This block carries a ball bearing insert for a 30 mm shaft and bolts to a machine frame. Sizes are from the frame face and the bearing's centre; "front" is the side the shaft lock is on.

- Bearing centre 42.9 mm above the frame.
- Insert: 62 mm sphere outside, 18 mm wide. It tilts 2.5 degrees each way, turns under a firm push and then stays. It must be exchangeable from the front.
- The insert's grease groove lies 4 to 6 mm behind the centre. Grease arrives through an M6 nipple.
- Two M12 bolts, 110 to 125 mm apart, with 24 mm washers and room for a spanner.
- A lock 47 mm across turns in front, from 10.8 mm off the centre.
- Loads: 11.3 kN down, 5.65 kN up or sideways, 2.8 kN along the shaft.
- At most 175 mm long. Outdoor dust and damp.
- 30,000 a year.

Grey iron, sand cast and painted, suits a stiff arch on two feet at 30,000 a year. Faces and slots get draft, and only the sole, the port and the bore with its seat and grease channel are machined.

The seat is a sphere of 61.995 mm, 0.005 tight on the insert, so it swivels but holds its setting. It is 15.6 mm wide between 60 mm throats, which trap the insert. To get the insert in, two slots 21 mm wide and 64 mm across open the front half; the 18 mm ring enters edgewise and swings square. They stop 0.5 mm past the centre, 3 mm short of the grease channel, which runs from 3.5 to 6 mm behind it. The M6 port leans 10 degrees to reach that channel.

The bolt slots are 14 × 22 mm at 117.5 mm centres. Scallops of 16 mm radius clear the washers. The sole is hollowed over 71 mm, so the block stands on its feet alone.

The part in FreeCAD (millimetres):

```python
"""Housing."""

import math

import FreeCAD as App
import Part
from FreeCAD import Vector

CENTRE_H, TOTAL_H, FOOT_H = 42.9, 82, 17
BASE_L, BASE_W, TOP_W = 158, 40, 25
ARCH_R = TOTAL_H - CENTRE_H
LEAN = math.degrees(math.atan((BASE_W - TOP_W) / 2 / TOTAL_H))
CROWN_R, FLANK_ANGLE = 100, 20
ROOT_R, EDGE_R, DRAFT = 6, 2.5, 1.5
BOLT_PITCH, SLOT_L, SLOT_W = 117.5, 22, 14  # for M12 bolts 110 to 125 apart; UCP 206 has 17 wide slots 121 apart
SCALLOP_X, SCALLOP_R, SCALLOP_ROOT_R, SCALLOP_EDGE_R = 55.5, 16, 3, 1.5
RELIEF_L, RELIEF_ARC_L, RELIEF_END_H, RELIEF_H, RELIEF_R = 71, 69.5, 1.8, 3.2, 1.5
WEB_W, POCKET_R, POCKET_ANGLE, POCKET_Z, POCKET_CORNER_R = 25, 32.5, 5, 11.3, 4
SEAT_D = 61.995  # ground sphere, 62 K6: a transition fit that swivels at about 10 Nm
THROAT_D, THROAT_W, MOUTH_D = 60, 22, 63
LOADING_W, LOADING_D = 21, 64  # the insert goes in edgewise through these slots
LOADING_PAST, LOADING_END_R = 0.5, 2  # they end past the middle of the seat, short of the grease channel
CHANNEL_D, CHANNEL_Y, CHANNEL_W = 64, 3.5, 2.5  # grease channel round the seat, over the outer ring's groove
PORT_D = 6
PORT_ANGLE = 45
PORT_Y, PORT_LEAN = 1.5, 10  # behind the middle of the crown
SHAFT_AXIS = (Vector(0, 0, CENTRE_H), Vector(0, -1, 0))
INSERT_AT = App.Placement(SHAFT_AXIS[0], App.Rotation(Vector(1, 0, 0), 90))
PORT_AT = App.Placement(SHAFT_AXIS[0], App.Rotation(Vector(0, 1, 0), PORT_ANGLE)) * App.Placement(
    Vector(0, PORT_Y, ARCH_R), App.Rotation(Vector(1, 0, 0), PORT_LEAN)
)


def outline(arcs, grow, z):
    """A closed wire at height z: arcs (x, y, radius, start, end) joined by lines, all moved out by grow."""
    curves = []
    for x, y, radius, start, end in arcs:
        r = radius + grow
        angles = [math.radians(a) for a in (start, (start + end) / 2, end)]
        points = [Vector(x + r * math.cos(a), y + r * math.sin(a), z) for a in angles]
        curves.append((points, Part.Arc(*points).toShape()))
    edges = []
    for i, (points, edge) in enumerate(curves):
        edges.append(edge)
        following = curves[(i + 1) % len(curves)][0][0]
        if points[-1].distanceToPoint(following) > 1e-6:
            edges.append(Part.LineSegment(points[-1], following).toShape())
    return Part.Wire(edges)


def drafted(arcs, length):
    """A solid that stands on the XY plane and spreads upward by the draft."""
    grow = length * math.tan(math.radians(DRAFT))
    return Part.makeLoft([outline(arcs, 0, 0), outline(arcs, grow, length)], True, True)


def round_base(solid, radius):
    """Fillet all edges in the XY plane."""
    return solid.makeFillet(radius, [e for e in solid.Edges if abs(e.CenterOfMass.z) < 0.01])


def housing_body():
    """Arch, flanks and feet, with the bolt slots and the scallops that give a spanner room."""
    draft = math.tan(math.radians(DRAFT))
    scallop = Part.makeCone(SCALLOP_R, SCALLOP_R + CENTRE_H * draft, CENTRE_H, Vector(SCALLOP_X, 0, FOOT_H))
    scallop = scallop.makeFillet(SCALLOP_ROOT_R, [e for e in scallop.Edges if e.CenterOfMass.z < FOOT_H + 0.01])

    y = BASE_W / 2 + 2
    x = ARCH_R - CROWN_R + math.sqrt(CROWN_R**2 - y**2)
    crown = Part.Arc(Vector(x, -y, 0), Vector(ARCH_R, 0, 0), Vector(x, y, 0)).toShape()
    sides = Part.makePolygon([Vector(x, y, 0), Vector(0, y, 0), Vector(0, -y, 0), Vector(x, -y, 0)])
    crowned = Part.Face(Part.Wire([crown] + sides.Edges))
    tilt = App.Rotation(Vector(0, 1, 0), -FLANK_ANGLE)
    crowned.Placement = App.Placement(SHAFT_AXIS[0], tilt)
    flank = crowned.extrude(tilt.multVec(Vector(0, 0, -TOTAL_H)))
    arch = crowned.revolve(SHAFT_AXIS[0], SHAFT_AXIS[1], 180 - 2 * FLANK_ANGLE)

    low, high = BASE_L / 2, BASE_L / 2 - FOOT_H * draft
    feet = Part.Face(Part.makePolygon([
        Vector(-low, -y, 0), Vector(low, -y, 0), Vector(high, -y, FOOT_H), Vector(-high, -y, FOOT_H), Vector(-low, -y, 0),
    ])).extrude(Vector(0, 2 * y, 0))
    middle = Part.makeBox(ARCH_R, 2 * y, CENTRE_H, Vector(-ARCH_R / 2, -y, 0))
    body = flank.multiFuse([flank.mirror(Vector(0, 0, 0), Vector(1, 0, 0)), arch, feet, middle]).removeSplitter()
    roots = [e for e in body.Edges if isinstance(e.Curve, Part.Ellipse) and abs(e.CenterOfMass.z - FOOT_H) < 0.1]
    body = body.makeFillet(ROOT_R, roots)

    # both faces lean in toward the crown
    height = TOTAL_H + 1
    low, high = BASE_W / 2, BASE_W / 2 - height * math.tan(math.radians(LEAN))
    leaning = Part.Face(Part.makePolygon([
        Vector(-BASE_L, -low, 0), Vector(-BASE_L, low, 0), Vector(-BASE_L, high, height),
        Vector(-BASE_L, -high, height), Vector(-BASE_L, -low, 0),
    ])).extrude(Vector(2 * BASE_L, 0, 0))
    body = body.common(leaning).removeSplitter()
    walls = [f for f in body.Faces if isinstance(f.Surface, Part.Plane) and abs(f.normalAt(0, 0).z) < 0.5]
    body = body.makeFillet(EDGE_R, [e for f in walls for e in f.Edges if e.CenterOfMass.z > 1])

    # one scalloped half, mirrored
    body = body.cut(scallop).removeSplitter()
    hollows = [f for f in body.Faces if isinstance(f.Surface, (Part.Cone, Part.Toroid))]
    rims = [e for f in hollows for e in f.Edges if isinstance(e.Curve, Part.BSplineCurve) and e.CenterOfMass.x > 0]
    body = body.makeFillet(SCALLOP_EDGE_R, rims)
    half = body.common(Part.makeBox(BASE_L, 2 * BASE_W, TOTAL_H + 2, Vector(0, -BASE_W, -1)))
    body = half.fuse(half.mirror(Vector(0, 0, 0), Vector(1, 0, 0))).removeSplitter()

    x = (SLOT_L - SLOT_W) / 2
    slot = drafted([(x, 0, SLOT_W / 2, -90, 90), (-x, 0, SLOT_W / 2, 90, 270)], FOOT_H + 1)
    for x in (-BOLT_PITCH / 2, BOLT_PITCH / 2):
        body = body.cut(slot.translated(Vector(x, 0, 0)))

    # the sole bears only under the feet
    right, left = Vector(RELIEF_ARC_L / 2, -BASE_W, RELIEF_END_H), Vector(-RELIEF_ARC_L / 2, -BASE_W, RELIEF_END_H)
    arc = Part.Arc(right, Vector(0, -BASE_W, RELIEF_H), left).toShape()
    lines = Part.makePolygon([left, Vector(-RELIEF_L / 2, -BASE_W, 0), Vector(RELIEF_L / 2, -BASE_W, 0), right])
    relief = Part.Face(Part.Wire([arc] + lines.Edges)).extrude(Vector(0, 2 * BASE_W, 0))
    corners = [e for e in relief.Edges if abs(e.CenterOfMass.z - RELIEF_END_H) < 0.01]
    return body.cut(relief.makeFillet(RELIEF_R, corners))


def archway():
    """An arc about the shaft, with sides that spread on down to the rounded corners of the floor."""
    angle = math.radians(POCKET_ANGLE)
    y = POCKET_Z + POCKET_CORNER_R - CENTRE_H
    x = (POCKET_R - POCKET_CORNER_R - y * math.sin(angle)) / math.cos(angle)
    return [
        (0, 0, POCKET_R, POCKET_ANGLE, 180 - POCKET_ANGLE),
        (-x, y, POCKET_CORNER_R, 180 - POCKET_ANGLE, 270),
        (x, y, POCKET_CORNER_R, -90, POCKET_ANGLE),
    ]


def housing_pockets():
    """The pocket in each face and the two loading slots in front."""
    pocket = round_base(drafted(archway(), BASE_W / 2), EDGE_R)
    pocket.Placement = INSERT_AT * App.Placement(Vector(0, 0, WEB_W / 2), App.Rotation())

    y = LOADING_W / 2 - EDGE_R
    x = math.sqrt((LOADING_D / 2 - EDGE_R) ** 2 - y**2)
    angle = math.degrees(math.atan2(y, x))
    slots = [
        (0, 0, LOADING_D / 2, -angle, angle),
        (x, y, EDGE_R, angle, 90),
        (-x, y, EDGE_R, 90, 180 - angle),
        (0, 0, LOADING_D / 2, 180 - angle, 180 + angle),
        (-x, -y, EDGE_R, 180 + angle, 270),
        (x, -y, EDGE_R, 270, 360 - angle),
    ]
    loading = round_base(drafted(slots, BASE_W / 2), LOADING_END_R)
    loading.Placement = INSERT_AT * App.Placement(Vector(0, 0, -LOADING_PAST), App.Rotation())
    return [pocket.fuse(loading), pocket.rotated(Vector(0, 0, 0), Vector(0, 0, 1), 180)]


def on_seat(y):
    """The point of the seat's profile at y."""
    return Vector(math.sqrt((SEAT_D / 2) ** 2 - y**2), y, CENTRE_H)


throat, mouth = THROAT_D / 2, MOUTH_D / 2
housing = housing_body()
for pocket in housing_pockets():
    housing = housing.cut(pocket)

# spherical seat, chamfered mouths and grease channel
seat_y = math.sqrt((SEAT_D / 2) ** 2 - throat**2)
mouth_y = THROAT_W / 2 + mouth - throat
channel_end = CHANNEL_Y + CHANNEL_W
front_arc = Part.Arc(on_seat(-seat_y), on_seat(0), on_seat(CHANNEL_Y)).toShape()
channel = Part.makePolygon([
    on_seat(CHANNEL_Y),
    Vector(CHANNEL_D / 2, CHANNEL_Y, CENTRE_H),
    Vector(CHANNEL_D / 2, channel_end, CENTRE_H),
    on_seat(channel_end),
])
back_arc = Part.Arc(on_seat(channel_end), on_seat((channel_end + seat_y) / 2), on_seat(seat_y)).toShape()
mouths = Part.makePolygon([
    on_seat(seat_y),
    Vector(throat, THROAT_W / 2, CENTRE_H),
    Vector(mouth, mouth_y, CENTRE_H),
    Vector(mouth, BASE_W, CENTRE_H),
    Vector(0, BASE_W, CENTRE_H),
    Vector(0, -BASE_W, CENTRE_H),
    Vector(mouth, -BASE_W, CENTRE_H),
    Vector(mouth, -mouth_y, CENTRE_H),
    Vector(throat, -THROAT_W / 2, CENTRE_H),
    on_seat(-seat_y),
])
profile = Part.Face(Part.Wire([front_arc] + channel.Edges + [back_arc] + mouths.Edges))
housing = housing.cut(profile.revolve(SHAFT_AXIS[0], SHAFT_AXIS[1], 360))

port = Part.makeCylinder(PORT_D / 2, ARCH_R, Vector(0, 0, -ARCH_R / 2))
port.Placement = PORT_AT
housing = housing.cut(port)

result = housing
Part.show(result)
```
